Six fingers reach inside the upper bead of an uncured truck tire, spread, and lift it. Your part is the end of a finger that touches the rubber: 600 a year.

Datum: the finger's outward face and the height at which the bead rests. The finger is 30 mm wide and ends 10 mm below that height. Two M6 screws come through it, 7 and 21 mm up, and reach 10 mm past its face. From 37 mm up the finger has its own cheek, 12.7 mm out; your face should continue it downward. The fingers spread with the bead still 32 to 46 mm above the lip, and it slides down to the lip as they rise.

Beads run from 330 to 572 mm in diameter. With the fingers drawn in, their faces stand at a radius of 105 mm, and everything must pass the smallest bead with 20 mm to spare.

The tire's 80 kg may rest on only three fingers. One snagged finger can push outward with 650 N. The rubber is soft and sticky and must not be marked.

The bead rests on a lip 20 mm deep and 50 wide. With three fingers carrying, that is 262 N on the about 800 mm² that are flat inside its rounded rim, a third of a newton per mm². The lip is 10 thick, down to the finger's end, and hardly stressed.

The face stands 12.7 mm out, flush with the cheek, so the lip's tip reaches 32.7 mm. Drawn in, it stands at a radius of 138 mm, 27 mm inside the smallest bead. In the model the face still stops 30 mm up, short of the cheek at 37 mm.

I curve the face to a radius of 165 mm, the smallest bead's. On the largest bead its sides then stand off by 0.6 mm. Curved for the largest, its edges would dig into the smallest. The corners are rounded, 4 mm on the face and 11 mm on the lip. The bead slides over the face's top edge and rests on the lip's upper rim. Left square, both could mark it, for tumbling takes only a few tenths of a millimetre off them. So both are milled to a radius of 2 mm. The face is 44 mm wide and stands 3 mm inside the lip's sides, so that the rim's round runs on past it to the finger.

Stainless steel 304 needs no coating that could wear off on the tire. Each shoe is milled from a block, tapped M6 and tumbled smooth. The threads run right through, and the screws end 2.7 mm behind the face. Whether the two open 6 mm holes print on the rubber is to be tested.

The model, in CadQuery:

```python
"""Shoe."""

import math
import cadquery as cq

FINGER_TIP = -177
LIP_Z = -167
SHOE_W, SHOE_H, SHOE_T, SHOE_R, LIP, SHOE_SCREWS = 50, 30, 12.7, 165, 20, (7, 21)
FACE_W, EDGE_R = 44, 2  # the face is narrower than the lip, so that the round of the lip's rim runs on past it


def make_shoe():
    """Curved for the smallest bead, which rests on its lip at z = 0."""
    shoe = cq.Workplane("XY")
    for reach, width, height in ((SHOE_T + LIP, SHOE_W, FINGER_TIP - LIP_Z), (SHOE_T, FACE_W, SHOE_H)):
        corner_x = SHOE_T - SHOE_R + math.sqrt((SHOE_R - SHOE_T + reach) ** 2 - (width / 2) ** 2)
        layer = (
            cq.Workplane("XY")
            .moveTo(0, -width / 2)
            .lineTo(corner_x, -width / 2)
            .threePointArc((reach, 0), (corner_x, width / 2))
            .lineTo(0, width / 2)
            .close()
            .extrude(height)
            .edges("|Z").edges(">X").fillet(reach / 3)
            .faces(">Z").edges("not <X").fillet(EDGE_R)  # the upper edges that the bead touches, not the one on the finger
        )
        shoe = shoe.union(layer)
    screws = cq.Workplane("YZ").pushPoints([(0, z) for z in SHOE_SCREWS]).circle(6 / 2).extrude(SHOE_T + 1)
    return shoe.cut(screws)


result = make_shoe()
```
